A plate is wanted that carries the motor and gear pins of a valve actuator and holds the front bearing of its worm. All places count from the worm's axis, x along the row of gears. The motor, 730 g, sits behind at x = −96, with an Ø18 pilot 3 mm high and four M4 threads on Ø48 at 45°. Gears run in front on two Ø6 pins, Ø6.03 where they are pressed in, at x = −64 and −32; each gear pack with its spacer is 19 mm long and needs about 0.4 mm of float before a clip 27.9 mm from the pin's rear end. The Ø26 bearing reaches 5 mm past the housing's seat and pushes forward with up to 4.2 kN. That seat has M5 threads at x = −50 and +19, y = ±27, and 4 mm dowels at x = +4, y = ±27. The cavity spans x = −127 to +27, y = ±32.5, but only ±31.5 left of x = −66. A pin takes up to 770 N. 3,000 a year.

The gears run well only if motor, pins and bearing keep their distances, so all their seats are in one plate and are bored in one set-up. Laser-cut 6061-T6 gives the outline cheaply at this volume, and the seats are then machined. The plate is 147 mm long, 64 wide at the worm and 50 at the motor, inside the cavity.

Thickness is a working size here. The pins are pressed in flush with the rear face, so the gears' float is 27.9 − 8.5 − 19 = 0.4 mm. Rolled plate varies too much for that, so 9.53 stock is faced to 8.5.

The bearing sits in a Ø26 pocket, 5 deep from the rear. A ledge 3.5 thick with a Ø21 opening takes its thrust: 4,200 / (π x 26 x 3.5) = 15 MPa in shear. Two dowel holes place the plate and four screws hold it. The motor's screw holes are countersunk in front.

CAD program (CadQuery, mm):

```python
"""Gear plate. The worm's axis is at x = 36 here, not at 0; z counts forward from the rear face."""

import cadquery as cq

SINK = {4.5: 8.96, 5.5: 11.2}  # ISO 10642 heads, by clearance hole
DOWEL_D = 4
DOWEL_FIT = 0.02


def grid(us, vs):
    return [(u, v) for u in us for v in vs]


def mirrored(half):
    return [(u, -v) for u, v in half] + half[::-1]


LEDGE = 32
WORM_X = 36
MODULE = 0.8
PINION_Z = 16
GEAR_Z = 64
CENTRES = MODULE * (PINION_Z + GEAR_Z) / 2
MOTOR_X, FIRST_X, SECOND_X = (WORM_X - k * CENTRES for k in (3, 2, 1))
PLATE_T = 8.5
PLATE_OUTLINE = mirrored([(-85, 25), (-30, 25), (-23, 32), (62, 32)])
PIN_D = 6
PIN_HOLES = grid((FIRST_X, SECOND_X), [0])
PLATE_HOLES, PLATE_DOWELS = grid((-14, 55), (-27, 27)), grid([40], (-27, 27))
PLATE_HOLE_D = 5.5
MOTOR_PILOT = 18
MOTOR_PCD = 48
MOTOR_HOLE_D = 4.5
WORM_SHOULDERS = (-33, 29)
BEARING_D = 26
BEARING_W = 8
BEARING_RELIEF = 21
DRIVE_GEAR_AT = WORM_SHOULDERS[1] + BEARING_W

plate = (
    cq.Workplane("XY")
    .polyline(PLATE_OUTLINE)
    .close()
    .extrude(PLATE_T)
)
plate = (
    plate.edges("|Z")
    .edges(cq.selectors.BoxSelector((-31, -33, -1), (-22, 33, PLATE_T + 1)))
    .fillet(4)
)
plate = plate.edges("|Z and <X").fillet(6)
plate = plate.edges("|Z and >X").fillet(7)

plate = (
    plate.faces(">Z")
    .workplane(origin=(0, 0, 0))
    .pushPoints(PLATE_HOLES)
    .hole(PLATE_HOLE_D)
    .pushPoints(PLATE_DOWELS)
    .hole(DOWEL_D + DOWEL_FIT)
    .pushPoints(PIN_HOLES)
    .hole(PIN_D)
    .pushPoints([(MOTOR_X, 0)])
    .hole(MOTOR_PILOT)
)
plate = (
    plate.faces("<Z")
    .workplane(origin=(WORM_X, 0, 0))
    .cboreHole(BEARING_RELIEF, BEARING_D, DRIVE_GEAR_AT - LEDGE)
)
plate = (
    plate.faces(">Z")
    .workplane(origin=(MOTOR_X, 0, 0))
    .polarArray(MOTOR_PCD / 2, 45, 360, 4)
    .cskHole(MOTOR_HOLE_D, SINK[MOTOR_HOLE_D], 90)
)

result = plate
```
